- Four M6 screws hold each of a drone's motors. They pass through two plastic half mounts with a carbon tube gripped between them. Plastic creeps, so this part must carry the screw's force past it.
- **Ends:** the motor's aluminium base above, a steel washer of 14 mm under the screw head below.
- **Distance:** the unsqueezed mount measures 78.0 mm between those faces. It must close by 0.2 mm, to grip the tube, before the joint comes solid; that takes about 1 kN a screw.
- **Around it:** moulded holes, 9.1 mm at their narrowest.
- **Force:** up to 6 kN a screw.
- **Where:** inside a vented pod, damp at times.
- **How many:** 8,000 a year.

The job is a plain compression sleeve whose length matters most. It is 77.8 mm long: the mount closes by 0.2 mm on the tube, then washer, sleeve and motor base meet metal to metal, and creep can cost the screw no more than the mount's share of its force.

The outside is 9 mm, which slides into a 9.1 mm hole, and the bore is 6.5 mm for an M6 screw. That leaves 30.4 mm² of metal, and 27.6 mm² at the end faces, inside their broken edges. The mount's share of the 6 kN creeps away, and a screw that is tightened again then puts all of it on the sleeve. The ends see 6,000 / 27.6 = 217 MPa, and 6061-T6 yields at roughly 240 MPa, so they have about a tenth in hand. That is why the edges are broken by only 0.1 mm: a break of 0.2 mm would leave 24.9 mm² and 241 MPa, with no margin. Aluminium is enough, and lighter than steel for sixteen on a craft.

At 8,000 a year it is turned from bar, which also faces both ends square to the bore. The outer edges are broken, by 0.1 mm, so that they enter the plastic without shaving it. Both ends are alike, so it can't go in the wrong way.

The part in CadQuery (millimetres):

```python
"""Motor pillar. Seat and clamp squeeze the tube; then washer, pillar and motor base come up solid."""

import cadquery as cq

MOTOR_Z = 46
CLAMP_Z = -32
PILLAR_D = 9
PILLAR_BORE = 6.5
SEAT_SQUEEZE = 0.2  # the pillars are this much shorter than seat, tube and clamp together

PILLAR_LENGTH = MOTOR_Z - CLAMP_Z - SEAT_SQUEEZE
EDGE = 0.1  # a wider break would bring the ends to their yield

result = (
    cq.Workplane("XY")
    .circle(PILLAR_D / 2)
    .extrude(PILLAR_LENGTH)
    .faces("<Z or >Z")
    .edges()
    .chamfer(EDGE)
    .cut(cq.Workplane("XY").circle(PILLAR_BORE / 2).extrude(PILLAR_LENGTH))
)
```
